- Drive wheel hidden in each boot of a toy robot. It carries a soft tyre.
- Datum: the gearbox face beside it. The boot's bearing face is 8.2 mm away, and the wheel runs between the two.
- Axle: steel, 2 mm, which may be knurled. The wheel must not slip on it.
- Tyre: 22 mm outside, 17.5 mm bore when free, 5.8 mm wide. It is stretched on from the side away from the gearbox and must not creep toward the gearbox.
- Torque: up to 59 N mm when the robot is held.
- Weight: about 34 N when a child leans on the robot.
- Floor dust and hair get in.
- 200,000 a year.

The rim is 18 mm, so the tyre is stretched by 0.5 mm and grips by itself. A flange 0.9 mm high stops it on the gearbox side and stays 1.1 mm below the tread. The rim tapers slightly and has a chamfer at the open side, which helps both the tyre and the mould.

For grip on the axle I use nearly all the room: a hub 7.7 mm long, with 0.3 mm to the gearbox and 0.2 mm to the bearing. Its 1.97 mm bore is pressed on a knurl. At 59 N mm that is 59 N over 48 mm², 1.2 MPa.

The web is set back 0.5 mm from the hub's end, so only the hub can rub on the gearbox. A solid wheel would shrink unevenly and run out of true. Web and rim are therefore about 1.5 mm thick, open to one side.

I choose injection-moulded acetal, because its hub can rub on plastic faces with little wear.

The part in CadQuery (millimetres):

```python
"""Wheel. z = 0 is the hub's end beside the gearbox, 0.3 mm from the gearbox face, and z points away from the gearbox."""

import cadquery as cq

KNURL_PRESS = 0.03
SHAFT_D = 2
WHEEL_W = 7.7
RIM_D = 18


def turned(profile):
    """A closed profile of (radius, height) revolved about z."""
    return cq.Workplane("XZ").polyline(profile).close().revolve(360, (0, 0), (0, 1))


def pilot(depth, d, lead=0.3):
    """A straight cored hole with a lead-in."""
    r = d / 2
    return turned([(0, -0.1), (r + lead + 0.05, -0.1), (r, lead), (r, depth), (0, depth)])


wide, rim = WHEEL_W, RIM_D / 2
wheel = turned([
    (0, 0), (2.4, 0), (2.4, 0.5), (rim + 0.9, 0.5), (rim + 0.9, 1.5), (rim, 1.5),
    (rim - 0.07, wide - 0.4), (rim - 0.4, wide), (rim - 1.4, wide), (rim - 1.5, 2),
    (2.5, 2), (2.4, wide), (0, wide),
])
wheel = wheel.cut(pilot(wide + 1, SHAFT_D - KNURL_PRESS))

result = wheel
```
